A toy-like robot fan has arms that are posed by hand, and this part is the shoulder between torso and arm. The torso's two halves close round it in a 16.3 mm round opening with two flats, 13.2 mm apart; wall and pads are 3.5 mm deep from the torso's side. The arm's inner face, a disc 64 mm across, lies 13.5 mm outside that side. A flange round the disc's edge, 60 mm across inside, reaches 5 mm back toward the torso, and this part must stay clear of it. From the disc's middle a journal runs inward for 20 mm, 8.4 mm thick at the disc and 8 at its end. There a screw and washer press a wave washer, 16 mm inside and 21.5 outside, against this part with 17 N at a height of 0.8 mm. That force must hold a 40 g arm, which asks 0.025 N m when stretched out, at any angle. The part shows, and should look like a ribbed joint. 80,000 are needed a year.

Friction holds the arm, and with only 17 N the radius has to do the work. The arm therefore rubs on the rim of a cup 54 mm across. At a coefficient of 0.25 the rim gives 17 × 0.25 × 26 = 110 N mm and the wave washer some 40 more, about six times what the arm asks.

The cup reaches out 13.5 mm to meet the arm's face, with walls of about 2.5 mm, or 1.8 under the grooves. In its middle a 13 mm hub guides the journal, and its bore tapers as the journal does.

Behind the cup a 16 mm neck with two flats fills the torso's opening, so the part can't turn, and a 22 mm flange traps it there without a screw. A 0.5 mm spigot centres the wave washer.

Grooves round the outside, 1.5 mm apart, make the ribs. They would lock in a mould pulled along the axis, so the ABS part is split lengthwise, with a slide from each end.

The part in FreeCAD (millimetres):

```python
"""Shoulder collar."""

import FreeCAD as App
import Part
from FreeCAD import Vector
from math import radians, tan

DRAFT = 1.0
TORSO_HALF = 93
BAND_OUT = 1.5
UPPER_X = 108
COLLAR_D, COLLAR_RIBS, COLLAR_PITCH = 54, 8, 1.5
COLLAR_NECK, COLLAR_FLATS, COLLAR_GRIP, COLLAR_IN, JOURNAL_D = 16, 13, 3.7, 5.7, 8
WAVE_SPIGOT = (15.6, 0.5)
COLLAR_X = TORSO_HALF + BAND_OUT
SIDES = (-1, 1)


def slope(angle):
    return tan(radians(angle))


def flatted(z, d, flats, height):
    """A round with two flats, which look along y."""
    cylinder = Part.makeCylinder(d / 2, height, Vector(0, 0, z))
    return cylinder.common(Part.makeBox(2 * d, flats, height, Vector(-d, -flats / 2, z)))


def turned(points):
    """Revolves a profile of (radius, z) about z."""
    corners = [Vector(x, 0, z) for x, z in points]
    face = Part.Face(Part.makePolygon(corners + corners[:1]))
    return face.revolve(Vector(0, 0, 0), Vector(0, 0, 1), 360)


def trimmed(shape, origin, normal):
    """Cuts away what lies on the side that the plane looks to."""
    box = Part.makeBox(800, 800, 400, Vector(-400, -400, 0))
    box.Placement = App.Placement(origin, App.Rotation(Vector(0, 0, 1), normal))
    return shape.cut(box)


def make_shoulder_collar():
    """z outward from the torso's side, x forward. The arm turns in its hub and rubs on its rim."""
    r, length, foot, end = COLLAR_D / 2, UPPER_X - COLLAR_X, 0.2, -COLLAR_IN - WAVE_SPIGOT[1]
    ribs = [p for k in range(COLLAR_RIBS) for z in [1 + k * COLLAR_PITCH] for p in ((r, z), (r, z + 0.6), (r - 0.6, z + 0.9), (r - 0.6, z + 1.2))]
    collar = turned([(0, foot), (r - 0.6, foot), (r - 0.6, 0.8), *ribs[:-3], (r, length), (r - 2.3, length), (r - 2.6, 2.6), (6.5, 2.6), (6.3, length - 0.5), (0, length - 0.5)])
    for side in SIDES:
        collar = trimmed(collar, Vector(0, 0, foot), Vector(0, side * slope(DRAFT), -1))
    neck = flatted(-COLLAR_GRIP, COLLAR_NECK, COLLAR_FLATS, COLLAR_GRIP + 1)
    flange = turned([(0, -COLLAR_GRIP), (COLLAR_NECK / 2, -COLLAR_GRIP), (COLLAR_NECK / 2 + 3, -COLLAR_GRIP - 0.2), (COLLAR_NECK / 2 + 3, -COLLAR_IN), (0, -COLLAR_IN)])
    spigot = Part.makeCylinder(WAVE_SPIGOT[0] / 2, WAVE_SPIGOT[1], Vector(0, 0, end))
    bore = turned([(0, end), (JOURNAL_D / 2 + 0.1, end), (JOURNAL_D / 2 + 0.29, length - 1), (JOURNAL_D / 2 + 0.8, length - 0.5), (0, length - 0.5)])
    return collar.fuse(neck).fuse(flange).fuse(spigot).cut(bore).removeSplitter()


result = make_shoulder_collar()
Part.show(result)
```
